- Two joints of a robot's wrist each need a ring that holds a crossed roller bearing in its aluminium casting and carries the joint's lip seal. That makes 120 a year.
- Datum: the casting's face, with the joint's axis at its centre.
- The bearing's outer ring is 86 mm outside and 79.6 mm inside, and lies flush with the face.
- The seal is 75 x 85 x 4 mm and runs on a 75 mm shaft.
- Six M3 threads lie on a 94 mm circle, the first at 30°. The casting's nose is 102 mm in diameter at one joint and about 112 mm at the other.
- Nothing may stand more than 6 mm above the face.
- At 180° the ring must show the joint's zero position against the next part.
- Tilting moment on the bearing: 160 N m at worst, from the peak torque of the drive of the joint before it. Splashes and dust outside, grease inside.

The ring must clamp the bearing, not the casting. So its inner land, 81 to 85 mm in diameter, is the lowest surface, and the rest stands 0.2 mm clear. All the screws' pull then goes into the bearing's outer ring. The lip seal does not close this gap: at assembly flange sealant must fill it, spread on the casting's face and round each screw hole but kept off the bearing, or splashes creep in behind the ring.

It is turned from C45 tube: steel stays flat at 5 mm thickness, and the round form wastes little. The outside is 102 mm, level with the smaller of the two noses. An 85 mm bore, 4 mm deep, takes the seal, and the 1 mm land beneath it is its shoulder.

With 160 N m of tilt, the most loaded of six screws takes 4 × 160 / (6 × 0.094) = 1135 N, less than the 1.7 kN or so to which an M3 of class 8.8 is tightened. The heads are countersunk: cap heads on top would stand 8 mm above the casting's face, and ones sunk flush would leave only 1.8 mm of ring beneath them.

A radial groove at 180°, 1.5 mm wide and 1 mm deep, marks zero.

The part in CadQuery (millimetres):

```python
"""Wrist retainer."""

import cadquery as cq

WRIST_BEARING = (70, 86, 8)
WRIST_SEAL = (75, 85, 4)
NIP = 0.2
MARK_W, MARK_DEPTH = 1.5, 1  # each axis has a pair of zero marks
WRIST_NOSE = 102
RETAINER_T = 5
RETAINER_PCD = 94
CLEAR = {3: 3.4, 4: 4.5, 5: 5.5, 6: 6.6, 8: 9, 10: 11, 12: 13.5, 16: 17.5}

# (diameter, height)
RETAINER = [(WRIST_BEARING[1] - 5, 0), (WRIST_BEARING[1] - 1, 0), (WRIST_BEARING[1], NIP), (WRIST_NOSE, NIP), (WRIST_NOSE, RETAINER_T - 0.3),
            (WRIST_NOSE - 0.6, RETAINER_T), (WRIST_SEAL[1] + 0.6, RETAINER_T), (WRIST_SEAL[1], RETAINER_T - 0.3),
            (WRIST_SEAL[1], RETAINER_T - WRIST_SEAL[2]), (WRIST_BEARING[1] - 5, RETAINER_T - WRIST_SEAL[2])]
RETAINER_MARK = (WRIST_SEAL[1] / 2 + 2, WRIST_NOSE / 2 + 1)


def make_wrist_retainer():
    """Clamps a crossed roller bearing's outer ring, standing clear of the casting, and carries its lip seal."""
    face = cq.Workplane("XY", origin=(0, 0, RETAINER_T))
    retainer = (
        cq.Workplane("XZ")
        .polyline([(d / 2, z) for d, z in RETAINER])
        .close()
        .revolve(360, (0, 0, 0), (0, 1, 0))
    )

    # Holes for ISO 10642 screws
    retainer = (
        retainer.copyWorkplane(face)
        .polarArray(RETAINER_PCD / 2, 30, 360, 6)
        .cskHole(CLEAR[3], 2.24 * 3, 90)
    )

    # A groove under the face; it lines up with its mate on the next link when the axis stands at zero
    start, end = RETAINER_MARK
    return (
        retainer.copyWorkplane(face)
        .pushPoints([(-(start + end) / 2, 0)])
        .slot2D(end - start + MARK_W, MARK_W)
        .cutBlind(-MARK_DEPTH)
    )


result = make_wrist_retainer()
```
